A vehicle's radar is aimed by hand about two crossed axes and then clamped. This part joins the fixed foot to the seat that holds the radar. Datum: the first pivot axis, along y; z points toward the radar, in mm.

- Foot: two cheeks, 48 over their outer faces, with M4 threads on the axis and 13 below it. Its mounting surface is at z −24.
- Seat: two ears, 64 between their inner faces, pivoting about an axis along x at z 35. Its screws need M4 threads on that axis and 13 below it.
- At least 10° each way on the first axis, with a stop at each end.
- Radar and seat weigh 0.4 kg, with their centre near z 55; bumps of 5 g.
- Outdoors, in spray.
- 100 a year.

Two axes at right angles ask for two pairs of lugs. A cross-shaped blank of 1.9 mm DC01 gives both: one pair folds down over the foot, the other folds up between the seat's ears. Four bends, no weld.

The lower ears are 48 mm apart inside, so they close on the foot's cheeks when the screws are tightened. Each has a 4.2 mm pivot hole and a curved slot at 13 mm radius. The slot's ends stop the swing at 15° each way. The ears are rounded to 21 mm from the pivot and clear the surface at 24 mm.

The upper cheeks measure 64 mm outside and carry pressed-in M4 nuts in 5.4 mm holes, so one key is enough to set the angle. A 5 g bump twists the first axis with at most 0.4 × 49 × 0.055 = 1.1 N m. Two clamp screws at 1 kN hold 2 × 0.15 × 1,000 × 0.013 = 3.9 N m. It is tumbled, then painted.

The part in build123d (millimetres):

```python
"""Radar cradle. z = 0 is the upper face of its plate, 13 above the first pivot axis."""

import math
from build123d import *

SKIN = 1.9
SKIN_R = 2  # inside radius of its bends
CLINCH = {4: (5.4, 7.9, 2), 5: (6.4, 8.7, 2), 6: (8.7, 11, 4)}  # hole, body, height
RADAR_MOUNT = (24, 32, 24, 13)
CLAMP_R = 13
MOUNT_SWING = 15
UP = (0, 0, 1)


def shifted(points, by):
    """An open polyline moved sideways, to its left."""
    normals = [(Vector(b) - Vector(a)).normalized().rotate(Axis.Z, 90) for a, b in zip(points, points[1:])]
    pairs = zip([normals[0], *normals], [*normals, normals[-1]])
    return [tuple(Vector(p) + (m + n) * (by / (1 + m.dot(n))))[:2] for p, (m, n) in zip(points, pairs)]


def rounded(corners, plane=Plane.XY):
    """A polygon of corners (x, y) or (x, y, radius)."""
    with BuildSketch(plane) as outline:
        with BuildLine():
            Polyline([c[:2] for c in corners], close=True)
        make_face()
        for x, y, *radius in corners:
            if radius and radius[0]:
                fillet(outline.vertices().sort_by_distance((x, y, 0))[0], radius[0])
    return outline.sketch


def folded(points, t, r, plane=Plane.XY):
    """Section of a folded sheet: one face runs through the points, and the metal lies to their left."""
    left = [(Vector(b) - Vector(a)).cross(Vector(c) - Vector(b)).Z > 0 for a, b, c in zip(points, points[1:], points[2:])]
    near = [0, *(r + t * turn for turn in left), 0]
    far = [0, *(r + t * (not turn) for turn in left), 0]
    return rounded([(*p, q) for p, q in zip(points, near)] + [(*p, q) for p, q in zip(shifted(points, t), far)][::-1], plane)


def lobes(circles, plane=Plane.XY):
    """The outline that a band takes round circles (x, y, radius), listed anticlockwise."""
    runs = []
    for (x, y, r), (u, v, s) in zip(circles, circles[1:] + circles[:1]):
        out = math.atan2(v - y, u - x) - math.acos((r - s) / math.hypot(u - x, v - y))
        runs.append(((x + r * math.cos(out), y + r * math.sin(out)), (u + s * math.cos(out), v + s * math.sin(out))))
    with BuildSketch(plane) as outline:
        with BuildLine():
            for (start, end), (after, _) in zip(runs, runs[1:] + runs[:1]):
                run = Line(start, end)
                if math.dist(end, after) > 1e-6:
                    TangentArc(end, after, tangent=run % 1)
        make_face()
    return outline.sketch


def discs(points, d, plane=Plane.XY):
    """Round holes or pins of one size."""
    with BuildSketch(plane) as pattern:
        with Locations(*points):
            Circle(d / 2)
    return pattern.sketch


FLANGE_ROOT = SKIN + SKIN_R + 4


def cheeks(plane, span, half, rise):
    """A plate on z = 0 with two upright cheeks, 2 x span over them, each with a pivot hole and a clamp hole."""
    with BuildPart() as part:
        extrude(folded([(-span, rise + 10), (-span, 0), (span, 0), (span, rise + 10)], SKIN, SKIN_R, plane), amount=half, both=True)
        side = Plane(plane.origin, x_dir=plane.z_dir, z_dir=plane.z_dir.cross(Vector(UP)))
        extrude(lobes([(-half, 0, 0), (half, 0, 0), (half, FLANGE_ROOT + 2, 0), (0, rise, 9), (-half, FLANGE_ROOT + 2, 0)], side), amount=span, both=True, mode=Mode.INTERSECT)
        extrude(discs([(0, rise), (0, rise - CLAMP_R)], CLINCH[4][0], side), amount=span, both=True, mode=Mode.SUBTRACT)
    return part.part


def ears(plane, span, half, drop):
    """A plate under z = 0 with two hanging ears, 2 x span between them, each with a pivot hole and a curved slot."""
    out, low = span + SKIN, drop + CLAMP_R
    with BuildPart() as part:
        extrude(folded([(out, -low - 8), (out, 0), (-out, 0), (-out, -low - 8)], SKIN, SKIN_R, plane), amount=half, both=True)
        side = Plane(plane.origin, x_dir=plane.z_dir, z_dir=plane.z_dir.cross(Vector(UP)))
        outline = [(half, 0, 0), (-half, 0, 0), (-half, -FLANGE_ROOT - 2, 0), (-5, 1 - low, 8), (5, 1 - low, 8), (half, -FLANGE_ROOT - 2, 0)]
        extrude(lobes(outline, side), amount=out, both=True, mode=Mode.INTERSECT)
        with BuildSketch(side):
            with Locations((0, -drop)):
                Circle(2.1)
            SlotArc(Edge.make_circle(CLAMP_R, Plane((0, -drop, 0)), 270.5 - MOUNT_SWING, 269.5 + MOUNT_SWING), 4.2)
        extrude(amount=out, both=True, mode=Mode.SUBTRACT)
    return part.part


def mount_cradle(a, b, rise, drop):
    with BuildPart() as cradle:
        add(ears(Plane.YZ, a, b - 6, drop))
        with Locations((0, 0, -SKIN)):
            add(cheeks(Plane.XZ, b, a - 4, rise))
    return cradle.part


result = mount_cradle(*RADAR_MOUNT)
```
